The pump handle of a switch is a glass-filled nylon lever, fixed beside a steel plate that drives the ratchet. Two posts carry it and pass the operator's pull to the plate.

- Plate: 5 mm structural steel with 8 mm holes, 22 mm either side of the handle's axis.
- Handle: 17 mm wide, its near face 11.5 mm from the plate. Its holes are 10.3 mm in diameter, in bosses 17 mm across.
- An M6 × 12 screw with a conical spring washer, 14 mm across, holds the handle on each post from outside. The nylon must not creep under the screw and let it loosen.
- Pull: up to 250 N, 0.18 m from the axis, about 70,000 strokes.
- The handle must be removable.
- 4000 posts a year.

Nylon under a tight screw creeps, so the post runs right through the handle. Its upper part is 10 mm in diameter and 17 long, as long as the handle is wide; the washer therefore clamps against steel, and its rim only keeps the handle from sliding off.

Below that, a shoulder 14 mm in diameter and 11.5 high sets the handle's distance from the plate. A 7.95 mm spigot, 4 mm long, places the post in its hole, and a weld round the foot holds it. I turn it from S355 bar because that welds well.

The pull makes 250 × 0.18 = 45 N·m, or 45 / 0.044 = 1020 N on each post. It acts in the middle of the handle, 8.5 mm above the shoulder: 1020 × 8.5 / 98 mm³ = 88 MPa in the 10 mm section there.

The M6 thread is 12 mm deep and its drilled hole 15, so the hole ends 2 mm before the shoulder and leaves that most strained section solid.

The part in build123d (millimetres):

```python
"""Handle post. Carries the handle, so that its screw clamps steel."""

import cmath
import math
from build123d import *

def polar(radius, degrees):
    return cmath.rect(radius, math.radians(degrees))


def angle(way):
    return math.degrees(cmath.phase(way))


POLE_PITCH = 115
POLES = [(k - 1.5) * POLE_PITCH for k in range(4)]  # N, L1, L2, L3
MID = POLES[2]  # middle of the front cover and the mechanism
SLOT_X = 136.5
PIN_D = 8
RUN = 0.05
FRAME_T = 4
LEVER_T = 5
POST_D = 10
ROOT_U = 54
HANDLE_W = 17
HANDLE_STAND, HANDLE_THREAD = SLOT_X - HANDLE_W / 2 - MID - ROOT_U - LEVER_T, 12


def xy(place):
    return (place.real, place.imag)


def profile(*corners):
    """A face with straight sides. A corner is a place, or (place, radius)."""
    corners = [c if isinstance(c, tuple) else (c, 0) for c in corners]
    runs = []
    for k, (place, radius) in enumerate(corners):
        back, on = (corners[i % len(corners)][0] - place for i in (k - 1, k + 1))
        back, on = back / abs(back), on / abs(on)
        half = abs(cmath.phase(on / back)) / 2
        reach = radius / math.tan(half)
        crown = place + polar(radius / math.sin(half) - radius, angle(back + on))
        runs.append((place + back * reach, crown, place + on * reach))
    return closed(runs)


def closed(runs):
    """A face from arcs (start, crown, end) and the lines between them; an arc of no length is a sharp corner."""
    edges = []
    for (start, crown, end), following in zip(runs, runs[1:] + runs[:1]):
        if abs(end - start) > 1e-6:
            edges.append(Edge.make_three_point_arc(xy(start), xy(crown), xy(end)))
        if abs(following[0] - end) > 1e-6:
            edges.append(Edge.make_line(xy(end), xy(following[0])))
    face = Face(Wire(edges))
    return face if face.normal_at().Z > 0 else -face


def disc(a, b, diameter):
    return Face(Wire.make_circle(diameter / 2, Plane((a, b, 0))))


def prisms(faces, plane, amount, draft, mode):
    placed = [plane * face for face in (faces if isinstance(faces, list) else [faces])]
    extrude([face if amount > 0 else -face for face in placed], abs(amount), taper=draft, mode=mode)


def along_z(faces, start, end, draft=0, mode=Mode.ADD):
    """Extrudes faces of the plan (x, y) in the open BuildPart. With draft they narrow toward the end."""
    prisms(faces, Plane.XY.offset(start), end - start, draft, mode)


CUT = Mode.SUBTRACT


def turned(*steps, bore=0, start=0, edge=0, relief=0):
    """A round piece along z from its steps (diameter, length). Edge breaks both ends; relief is the radius of a groove at the first shoulder, in which a grinding wheel runs out."""
    outline, z = [], start
    for diameter, length in steps:
        outline += [complex(diameter / 2, z), complex(diameter / 2, z + length)]
        z += length
    if relief:
        root = outline[2]
        outline[2:3] = [(root - relief, relief), (root - relief + 2j * relief, relief), root + 2j * relief]
    if edge:
        outline = [outline[0] - edge, outline[0] + edge * 1j, *outline[1:-1], outline[-1] - edge * 1j, outline[-1] - edge]
    with BuildPart() as piece:
        revolve(Plane.XZ * profile(complex(bore / 2, start), *outline, complex(bore / 2, z)), Axis.Z)
    return piece.part


def post(*steps):
    """Its spigot places it, and it is welded round its foot at z = 0."""
    return turned((PIN_D - RUN, FRAME_T), *steps, start=-FRAME_T, edge=0.5)


top = HANDLE_STAND + HANDLE_W
with BuildPart() as piece:
    add(post((14, HANDLE_STAND), (POST_D, HANDLE_W)))
    for diameter, depth in ((6, HANDLE_THREAD), (5, HANDLE_THREAD + 3)):
        along_z(disc(0, 0, diameter), top, top - depth, mode=CUT)

result = piece.part
```
